Opposite its tilt motor, a camera ball rests on a plain journal. This housing holds that journal's bearing. Origin at the ball's centre: x aft, y outward along the tilt axis, z up, in mm.
- Ball: flange face at y 30, 34.5 across; journal 9.99 across, to y 35.5.
- Bearing 10 x 15 x 4 at y 31.3. The motor's own bearings set the axis; this one must not strain them.
- Yoke tongue, 15.5 high: outer face y 36.0, x 24.4 to 33.9; M2 threads at x 29, z ±4.75; 2 mm dowels at x 32.1, z ±5.95, 1.6 proud. The yoke's outside is at y 40.8.
- A lead with a 5 x 1.1 plug enters from the yoke at y 33.8, to a connector board 11.2 x 7.4.
- Lid 35.4 across, 1.6 thick; M2 screws at x 9.4, z ±11.7 and x -15, z 0.
- 2 mm stop pin at x -6.3, z 13.4, reaching y 28.6; 138 N sideways.
- Bearing load 25 N, and up to 155 N when the ball is pushed against the stop pin. Dust. 500 a year.

A third bearing on an axis that two others already fix will fight them unless it can find its own place. Its seat is therefore 15.3 mm, 0.15 mm larger than the bearing all round. Slow epoxy fills the gap after the journal has centred the ring. When the ball is pushed against its stop, about 130 N of the pin's 138 N comes back through this bearing, which makes 155 N with the usual 25 N. Over 15 x 4 mm that is 2.6 MPa, so the bond still has little to do.

The housing is milled from a 6061-T6 block: a cone from 46 to 37.4 mm, with a strap in one piece. The inside is a pocket down to a 1.5 mm floor, which leaves room for the connector board beside the bearing's boss. Four round lobes stay standing at its rim, three for the lid's threads and one to support the stop pin.

The strap ends in a 4.8 mm leaf over the yoke's tongue. Dowels take the shear and two sunk M2 screws clamp. A 6 x 2.5 mm window passes the plug. The floor runs 0.5 mm from the ball's flange, and the lid lies flush, so little dust finds a way in there. The 6 x 2.5 mm window, though, would stand open round the lead and let dust into the pocket. It is therefore filled with soft silicone from the pocket's side, once the lead is plugged in and before the lid goes on. The silicone is a neutral-cure grade, as the common kind gives off acetic acid, which attacks the connectors and the bearing. It can be picked out again to change the lead.

CAD program (CadQuery, mm):

```python
"""Idler housing. z is the distance from the ball's middle, outward along the tilt axis; x points aft and y down."""

import math
import cadquery as cq

WIDTH = 91.2
M2 = 2
M2_CLEAR = 2.2
M2_CBORE = 4.2
M2_HEAD = 2
CORE = {1.6: 1.25, 2: 1.6, 2.5: 2.05}  # tap drills
PIN_HOLE = 2.03
PIN_DRILL = 1.85
LEAD = 0.3  # lead-in of seats and spigots
BEARING_RO = 7.5
BEARING_W = 4
TUBE_BORE = 6.9
POCKET_R, LOBE_R, BLEND = 15.3, 2.1, 2.1
PLAY = 0.05
STRAP_H, STRAP_EDGE, STRAP_BLEND = 15.5, 0.4, 4
PITCH_OUT = -50.4
IDLER_IN = 31.2
IDLER_OUT = PITCH_OUT + WIDTH
LAP, TONGUE = (24.4, 33.9), 4.8
STRAP_SCREW = (29, 4.75)
LAP_PIN = (32.1, 5.95)
LAP_PIN_DEPTH = (1.8, 2.3)
CONE_R = 23
CONE_Y = 30.5
IDLER_R = 18.7
WINDOW = (6, 2.5)  # filled round the lead with soft neutral-cure silicone, before the lid goes on
WIRE_OFFSET = 2.6
LID_R, LID_T, LID_SCREW_R, LID_ANGLES = 17.7, 1.6, 15, (51, 180, -51)
IDLER_POCKET, IDLER_SEAT, IDLER_FLOOR, IDLER_BOSS = 17.1, 31.3, 32, 8.7
IDLER_BOND = 0.15  # round the idler's bearing, which is bonded in line with the motor's
STOP_R = 14.8
STOP_ANGLE = -115


def polar(r, angle):
    return r * math.cos(math.radians(angle)), r * math.sin(math.radians(angle))


LID_HOLES = [polar(LID_SCREW_R, a) for a in LID_ANGLES]
STRAP_HOLES = [(STRAP_SCREW[0], s * STRAP_SCREW[1]) for s in (1, -1)]
LAP_PINS = [(LAP_PIN[0], s * LAP_PIN[1]) for s in (1, -1)]
STOP_AT = polar(STOP_R, STOP_ANGLE)


def section(points):
    """The half section of a turned piece, as radius and z."""
    return cq.Workplane("XZ").polyline(points).close()


def lobed(radius, lobes, blend, z):
    """A circle with round lobes (centre, radius) that stand in from its rim, blended into it."""
    marks = []
    for (x, y), r in sorted(lobes, key=lambda lobe: math.atan2(lobe[0][1], lobe[0][0])):
        d, a, centre = math.hypot(x, y), math.degrees(math.atan2(y, x)), cq.Vector(x, y)
        spread = math.degrees(math.acos((d * d + (radius - blend) ** 2 - (r + blend) ** 2) / (2 * d * (radius - blend))))
        flanks = []
        for side in (-1, 1):
            middle = cq.Vector(*polar(radius - blend, a + side * spread))
            rim = cq.Vector(*polar(radius, a + side * spread))
            touch = centre + (middle - centre).normalized() * r
            bend = middle + ((rim + touch) * 0.5 - middle).normalized() * blend
            flanks.append([(p.x, p.y) for p in (rim, bend, touch)])
        marks.append((a - spread, a + spread, [*flanks[0], polar(d - r, a), *flanks[1][::-1]]))
    sketch = cq.Workplane("XY", origin=(0, 0, z)).moveTo(*marks[0][2][0])
    for (_, end, p), (start, _, q) in zip(marks, marks[1:] + marks[:1]):
        for k in (0, 2, 4):
            sketch = sketch.threePointArc(p[k + 1], p[k + 2])
        sketch = sketch.threePointArc(polar(radius, end + (start - end) % 360 / 2), q[0])
    return sketch.close()


def bores(points, z, d, depth):
    """Drills that go down from height z, or up if the depth is negative."""
    return cq.Workplane("XY", origin=(0, 0, z)).pushPoints(points).circle(d / 2).extrude(-depth)


def strap(radius, z, height):
    """A round plate with its strap."""
    bar = cq.Workplane("XY", origin=(0, 0, z)).box(LAP[1] - PLAY, STRAP_H, height, centered=(False, True, False))
    return (
        cq.Workplane("XY", origin=(0, 0, z))
        .circle(radius)
        .extrude(height)
        .union(bar)
        .edges("|Z")
        .edges("<X")
        .fillet(STRAP_BLEND)
    )


def lap_joint(body, face, leaf):
    """Cuts the seat for the yoke's tongue, its screw and dowel holes, and the lead's window. The piece's outer face lies at z = face."""
    seat = cq.Workplane("XY", origin=(LAP[0], 0, face - leaf - STRAP_H)).box(
        LAP[1], 2 * STRAP_H, STRAP_H, centered=(False, True, False)
    )
    window = (
        cq.Workplane("YZ", origin=(LAP[0], 0, face - leaf - TONGUE + WIRE_OFFSET))
        .slot2D(*WINDOW)
        .extrude(POCKET_R - 1 - LAP[0])
    )
    return (
        body.cut(seat)
        .cut(bores(STRAP_HOLES, face, M2_CLEAR, leaf))
        .cut(bores(STRAP_HOLES, face, M2_CBORE, M2_HEAD + 0.1))
        .cut(bores(LAP_PINS, face - leaf, PIN_HOLE, -LAP_PIN_DEPTH[0]))
        .cut(bores(LAP_PINS, face - leaf, PIN_DRILL, -LAP_PIN_DEPTH[1]))
        .cut(window)
    )


floor = IDLER_SEAT + BEARING_W
seat_r = BEARING_RO + IDLER_BOND

cone = section(
    [(0, CONE_Y), (CONE_R, CONE_Y), (CONE_R, IDLER_IN), (IDLER_R, IDLER_OUT), (0, IDLER_OUT)]
).revolve(360, (0, 0, 0), (0, 1, 0))
pocket = lobed(
    IDLER_POCKET, [(p, LOBE_R) for p in LID_HOLES + [STOP_AT]], BLEND, IDLER_FLOOR
).extrude(IDLER_OUT - IDLER_FLOOR)
boss = cq.Workplane("XY", origin=(0, 0, IDLER_FLOOR)).circle(IDLER_BOSS).extrude(floor - IDLER_FLOOR)

# the bearing's seat with a chamfered mouth, and the tube's bore below it
bearing_seat = section(
    [
        (0, CONE_Y),
        (TUBE_BORE, CONE_Y),
        (TUBE_BORE, IDLER_SEAT),
        (seat_r, IDLER_SEAT),
        (seat_r, floor - LEAD),
        (seat_r + LEAD, floor),
        (0, floor),
    ]
).revolve(360, (0, 0, 0), (0, 1, 0))

housing = (
    strap(IDLER_R - 0.3, IDLER_IN, IDLER_OUT - IDLER_IN)
    .faces(">Z")
    .edges()
    .chamfer(STRAP_EDGE)
    .union(cone)
    .cut(bores([(0, 0)], IDLER_OUT, 2 * (LID_R + PLAY), LID_T))
    .cut(pocket)
    .union(boss)
    .cut(bearing_seat)
    .cut(bores([STOP_AT], IDLER_OUT, PIN_HOLE, IDLER_OUT - CONE_Y))
    .cut(bores(LID_HOLES, IDLER_OUT - LID_T, M2, 5.2))
    .cut(bores(LID_HOLES, IDLER_OUT - LID_T, CORE[M2], 6.2))
)

result = lap_joint(housing, IDLER_OUT, IDLER_OUT - IDLER_IN - TONGUE)
```
